The screw that locks a ball head runs through an M6 thread in the aluminium housing, between 12 and 17.1 mm from the head's axis. Inside, it pushes a wedge with 1,100 N, and pulls it back with up to 75 N. The wedge offers a T-slot 6 mm wide and 2 mm deep, behind lips 2 mm thick with a 3.2 mm gap; when locked, the slot's floor is 6.7 mm from the axis.

Outside goes a knob with a blind 5.9 mm hole, 8 mm deep, opening 19 mm from the axis. Fingers put 1 N m on it. The screw is fitted from outside, before the wedge, and moves 1.5 mm either way from locked. 1,500 a year; rain and grit are normal.

A dog on the screw's end does both the pushing and the pulling. At 4.7 mm across it passes through the tapped hole, yet cannot leave the 3.2 mm gap. It is 1.8 mm long in the 2 mm slot, so it turns freely.

Behind it, a 3 mm neck 2.5 mm long spans the lips. The full push goes through that neck: 1,100 N / 7.07 mm² = 156 MPa, plus some twist. So the screw is 42CrMo4, turned from bar already tempered to 30 HRC, and zinc plated.

The thread is 7.4 mm long. It fills the housing's thread when locked, and about four turns still engage with the screw 1.5 mm out. M6 × 1 has a lead angle of 3.4 degrees, so the screw stays where it is set. A 6 mm knurl, 7 mm long, presses into the knob's 5.9 mm hole.

The model, in OpenSCAD:

```openscad
// Lock screw. Z = 0 is the dog's tip, 6.7 mm from the head's axis when locked; Z points outward, to the knob.

$fn = 96;

EDGE = 0.3;
BORE_D = 24;
WEDGE_D = 21;
WEDGE_TRAVEL = 1.3;  // back to the wall of the bore; it has as much again forward, for tolerance and wear
TEE_DEPTH = 4;
LOCK_D = 6;
RELIEF_W = 1.6;
// the dog passes through the tapped hole
DOG_D = 4.7;
DOG_L = 1.8;
DOG_CHAMFER = 0.2;
DOG_NECK_D = 3;
DOG_NECK_L = 2.5;
KNURL_D = 6;
KNURL_L = 7;
KNOB_FROM = 20;
WEDGE_Y = WEDGE_TRAVEL - (BORE_D - WEDGE_D) / 2;
DOG_Y = TEE_DEPTH - WEDGE_D / 2;
THREAD_FROM = DOG_L + DOG_NECK_L;
SHANK_L = KNOB_FROM + WEDGE_Y + DOG_Y;

// A solid of revolution about Z from corners [radius, z].
module turned(corners) {
    rotate_extrude()
        polygon(corners);
}

dog = DOG_D / 2;
neck = DOG_NECK_D / 2;
thread = LOCK_D / 2;
knurl = KNURL_D / 2;
end = SHANK_L + KNURL_L;

turned([
    [0, 0], [dog - DOG_CHAMFER, 0], [dog, DOG_CHAMFER], [dog, DOG_L], [neck, DOG_L],
    [neck, THREAD_FROM], [dog, THREAD_FROM], [thread, THREAD_FROM + thread - dog],
    [thread, SHANK_L - RELIEF_W], [dog, SHANK_L - RELIEF_W], [dog, SHANK_L],
    [knurl, SHANK_L], [knurl, end - EDGE], [knurl - EDGE, end], [0, end]
]);
```
